A safety laser scanner of 0.67 kg hangs upside down at the corner of a mobile robot, and this part holds it to an upright steel wall. Take the point midway between two M4 threads in the wall, 62 mm apart on a level line, as datum. The scanner's mounting face looks up, 25 mm above the datum; its four M4 threads, on 50 mm across by 40 outward, are centred 73 mm out from the wall and 8 mm to the right, seen from outside. Two cable plugs pass straight back from the scanner through a slot in the wall, 44 × 24 mm, centred on the datum. The side of the robot's cover, of formed ABS, runs past on the left at 45° to the wall: level with the top of the part, its inside is 97 mm out from the wall at 40 mm to the left of the datum. Floor joints cause shocks of 3 g. There are two per robot, so 400 a year.

The scanner hangs from a level face and the wall is upright, so one right-angle bend joins them. The part is 2 mm DC01, laser-cut and folded, 80 mm wide.

The arm reaches 101 mm from the wall, 8 mm past the outer screws, and its free corners are cut off, as a square one on the left would run into the cover. With a 5 mm cut the left corner would clear the cover by only 0.5 mm. The cover's side stands 500 mm from the robot's middle, and when it is 30 °C colder it comes in by 500 × (0.00008 − 0.000012) × 30 = 1 mm more than the steel, and would touch. The left corner is therefore cut by 10 mm, which leaves a gap of 4 mm, or 3 mm in that cold; the right one is cut by only 5 mm, for the sake of the screw hole beside it. Its four 4.5 mm holes sit 8 mm off centre, as the scanner does.

The short leg lies flat on the wall. The plugs need their slot here too, so it repeats the 44 × 24 mm opening, with a screw hole on each side. This is the weakest line: 80 − 44 − 9 leaves 27 mm of sheet. The scanner's 6.6 N at 73 mm gives 480 N mm, or 27 MPa there, and about 80 MPa at 3 g. That is acceptable without a gusset, which would be in the plugs' way.

CAD program (FreeCAD, mm):

```python
"""Scanner bracket. The leg on the wall lies in XY with its back at z = 0; the arm over the scanner folds out along +z.
Seen from outside, x runs to the right. y is the height above the floor: the brief's datum is at (0, 182, 0)."""

import FreeCAD as App
import Part
from FreeCAD import Vector

CORNERS = [(-1, -1), (1, -1), (1, 1), (-1, 1)]
CLEAR = {3: 3.4, 4: 4.5, 5: 5.5, 6: 6.6, 8: 9, 10: 11}
CORE_X, CORE_Y, CORE_CUT = 450, 604, 109
SLOT_LOW = 111
SCANNER_X, SCANNER_Y, SCANNER_HEIGHT, SCANNER_SIZE = 443, 608, 95, 80
SCANNER_SCREWS, BRACKET_T, BRACKET_SCREW, BRACKET_SCREW_Z = (50, 40), 2, 31, 182
SCANNER_PLUG_PITCH = 20
PLUG_WINDOW = 24
WEB_T = 4
WALL_T = 3
WALL_X = CORE_X - WALL_T
CORNER_WEB_REACH = (WALL_X + CORE_Y - CORE_CUT) / 2 ** 0.5
SCANNER_TOP = SLOT_LOW + 1 + SCANNER_HEIGHT


def grid(x, y):
    return [(sx * x / 2, sy * y / 2) for sx, sy in CORNERS]


def angle_section(along, rise, t):
    """Sheet bent at an inside radius of one thickness: a leg along +x, and a leg up +y."""
    outer = 2 * t - 2 * t / 2 ** 0.5
    inner = 2 * t - t / 2 ** 0.5
    legs = Part.makePolygon([Vector(2 * t, 0), Vector(along, 0), Vector(along, t), Vector(2 * t, t)])
    arm = Part.makePolygon([Vector(t, 2 * t), Vector(t, rise), Vector(0, rise), Vector(0, 2 * t)])
    inside = Part.Arc(Vector(2 * t, t), Vector(inner, inner), Vector(t, 2 * t)).toShape()
    outside = Part.Arc(Vector(0, 2 * t), Vector(outer, outer), Vector(2 * t, 0)).toShape()
    return Part.Face(Part.Wire(legs.Edges + [inside] + arm.Edges + [outside]))


def slot(pitch, width):
    """Slot along x, centred on the origin."""
    x, r = pitch / 2, width / 2
    return Part.Face(Part.Wire([
        Part.LineSegment(Vector(-x, -r), Vector(x, -r)).toShape(),
        Part.Arc(Vector(x, -r), Vector(x + r, 0), Vector(x, r)).toShape(),
        Part.LineSegment(Vector(x, r), Vector(-x, r)).toShape(),
        Part.Arc(Vector(-x, r), Vector(-x - r, 0), Vector(-x, -r)).toShape(),
    ]))


SCANNER_ALONG = ((SCANNER_Y - SCANNER_X) - (CORE_Y - CORE_X)) / 2 ** 0.5
SCANNER_OUT = (SCANNER_X + SCANNER_Y) / 2 ** 0.5 - CORNER_WEB_REACH - WEB_T

top = SCANNER_TOP + BRACKET_T
rise = SCANNER_OUT + SCANNER_SCREWS[1] / 2 + 8
section = angle_section(top - BRACKET_SCREW_Z + 16, rise, BRACKET_T)
section.Placement = App.Placement(
    Vector(SCANNER_SIZE / 2, top, 0),
    App.Rotation(Vector(0, -1, 0), Vector(0, 0, 1), Vector(-1, 0, 0)),
)
bracket = section.extrude(Vector(-SCANNER_SIZE, 0, 0))

for side, cut in ((-1, 10), (1, 5)):  # left, where the cover comes in when it is cold, then right
    corner = Vector(side * SCANNER_SIZE / 2, top - BRACKET_T / 2, rise)
    bracket = bracket.makeChamfer(cut, [e for e in bracket.Edges if e.CenterOfMass.distanceToPoint(corner) < 0.01])

window = slot(SCANNER_PLUG_PITCH, PLUG_WINDOW).extrude(Vector(0, 0, BRACKET_T))
cuts = [window.translated(Vector(0, BRACKET_SCREW_Z, 0))]
for x in (-BRACKET_SCREW, BRACKET_SCREW):
    cuts.append(Part.makeCylinder(CLEAR[4] / 2, BRACKET_T, Vector(x, BRACKET_SCREW_Z, 0)))
for x, z in grid(*SCANNER_SCREWS):
    cuts.append(Part.makeCylinder(CLEAR[4] / 2, BRACKET_T, Vector(SCANNER_ALONG + x, top, SCANNER_OUT + z), Vector(0, -1, 0)))

result = bracket.cut(cuts)
Part.show(result)
```
